Two filter cartridges stand side by side at the front of a water purifier. The tray locates them and leads drips to a pan behind.
- Datum: the frame's floor, the unit's middle and the front face of the wall behind the tray.
- Cartridges: 80 mm across, about 1 kg each, axes 48 mm left and right and 44.5 mm in front of the wall. Their feet stand 17 mm up.
- Each foot is a rim, 75.5 to 79.3 mm across, with two notches 4 mm wide and 9 mm deep. Seen from above, anticlockwise from the right, they are at 112.5° and 337.5° (left cartridge) and at 112.5° and 22.5° (right).
- Neither cartridge may seat in the other's place.
- A cartridge is lifted at most 23 mm, then drawn forward.
- Drain: through a wall opening 20 mm wide, 11.5 to 40.5 mm up. The pan's rim is 11 mm up, and its inside begins 12.5 mm behind the wall's front face.
- Room: 190 mm wide, 91 mm in front of the wall.
- Screws: two 4.2 mm tapping screws come up through the unit's front feet and the floor, 74 mm left and right and 50 mm in front of the wall. They reach 10.6 mm above the floor.
- 2,000 a year.

Locating, keying and draining all fit in one ABS moulding. Everything on it draws straight up or down, so a two-plate mould without slides is enough.

The basin's floor lies 15 mm up. That lets the spout's underside pass 1.5 mm above the pan's rim, and the spout ends about 3 mm inside the pan. Ribs 2 mm high carry the cartridges' rims, so water can run out from under them.

Six upright ribs in each pocket and a web between the pockets guide the cartridges with about 0.3 mm of play on each side. The walls reach 22 mm up the cartridge, which leaves 1 mm of the 23 mm lift.

Two keys in each pocket stand 8 mm above the cartridge's foot. They are 135° apart on the left and 90° apart on the right, so a wrong cartridge stays up on a key however it is turned.

Under the basin a hollow plinth keeps the walls even. Two bosses in it take screws from below.

CAD program (CadQuery, mm):

```python
"""Tray. A basin on a plinth. Each cartridge stands on low ribs, between upright ones, and over the two keys of its code.

z = 0 is the frame's floor and x = 0 the unit's middle. y = 0 lies on the cartridges' axes, 44.5 in front of the wall, and y grows toward the wall."""

import math
import cadquery as cq

X = cq.Vector(1, 0, 0)
Z = cq.Vector(0, 0, 1)
SIDES = (-1, 1)
SHELL = 2.5
FRONT_FEET = [(s * 74, -50) for s in SIDES]
CARTRIDGE_X, CARTRIDGE_Y, TRAY_FLOOR, TRAY_H, POCKET, TRAY_R = 48, -44.5, 15, 17, 22, 43.7
SPOUT, SPOUT_END = 17, 16  # the tray drains through the wall behind it into the pan; SPOUT_END counts from that wall's front face
CARTRIDGE_D = 80
CODES, CODE_H = [(67.5, 202.5), (67.5, 157.5)], 8  # each cartridge's notches and its pocket's keys, in degrees clockwise from the left, seen from above


def slope(degrees):
    return math.tan(math.radians(degrees))


def peg(at, way, d, length, draft):
    """A round peg or hole, which narrows by its draft."""
    return cq.Workplane(obj=cq.Solid.makeCone(d / 2, d / 2 - length * slope(draft), length, cq.Vector(*at), way))


def rib(at, way, thick, wide, long):
    """A flat rib or tab with draft; it is thick along the first axis of its plane."""
    narrowing = 2 * long * slope(0.8)
    return (
        cq.Workplane(cq.Plane(at, *way))
        .rect(thick, wide)
        .workplane(offset=long)
        .rect(thick - narrowing, wide - narrowing)
        .loft(ruled=True)
    )


TRAY_TOP = TRAY_H + POCKET


def tray_body(inset, z0, z1, taper=-1):
    r = TRAY_R - inset - (TRAY_TOP - z0) * slope(1)
    outline = (
        cq.Sketch()
        .push([(s * CARTRIDGE_X, 0) for s in SIDES])
        .circle(r)
        .reset()
        .push([(0, 5)])
        .rect(2 * CARTRIDGE_X, 2 * r - 14)
        .reset()
        .clean()
    )
    return cq.Workplane("XY", origin=(0, 0, z0)).placeSketch(outline).extrude(z1 - z0, taper=taper)


def tray_room():
    """The basin, and the channel of its spout."""
    channel = rib((0, SPOUT_END - CARTRIDGE_Y - 12, TRAY_TOP + 1), (X, -Z), SPOUT - 4.4, 30, TRAY_TOP + 1 - TRAY_FLOOR)
    return tray_body(2.2, TRAY_FLOOR, TRAY_TOP + 1).union(channel)


bosses, r, under = [(x, y - CARTRIDGE_Y) for x, y in FRONT_FEET], CARTRIDGE_D / 2 - 0.05, TRAY_FLOOR - SHELL
ribs = rib((0, 0, TRAY_FLOOR), (X, Z), 2 * (CARTRIDGE_X - r), 2.5, TRAY_TOP - TRAY_FLOOR)
for s, code in zip(SIDES, CODES):
    for angles, inner, top in (
        ([45 * k for k in range(8)], r - 5, TRAY_H),
        ([90 - s * a for a in (5, 45, 90, 135, 180, 215)], r, TRAY_TOP),
        ([180 - a for a in code], r - 5, TRAY_H + CODE_H),
    ):
        for a in angles:
            out = cq.Vector(math.cos(math.radians(a)), math.sin(math.radians(a)), 0)
            at = cq.Vector(s * CARTRIDGE_X, 0, TRAY_FLOOR) + out * ((inner + r + 2.6) / 2)
            ribs.add(rib(at, (out, Z), r + 2.6 - inner, 2.2, top - TRAY_FLOOR))
for x, y in bosses:
    ribs.add(peg((x, y, under + 1), -Z, 8.6, under + 1, 0.6))

tray = (
    tray_body(0, 0, TRAY_TOP)
    .union(rib((0, SPOUT_END - CARTRIDGE_Y - 10, TRAY_TOP), (X, -Z), SPOUT, 20, TRAY_TOP - under))
    .cut(tray_body(2.2, -1, under, 1))
    .cut(tray_room())
    .union(ribs)
)
for x, y in bosses:
    tray = tray.cut(peg((x, y, 0), Z, 3.4, under, 0.5))

result = tray
```
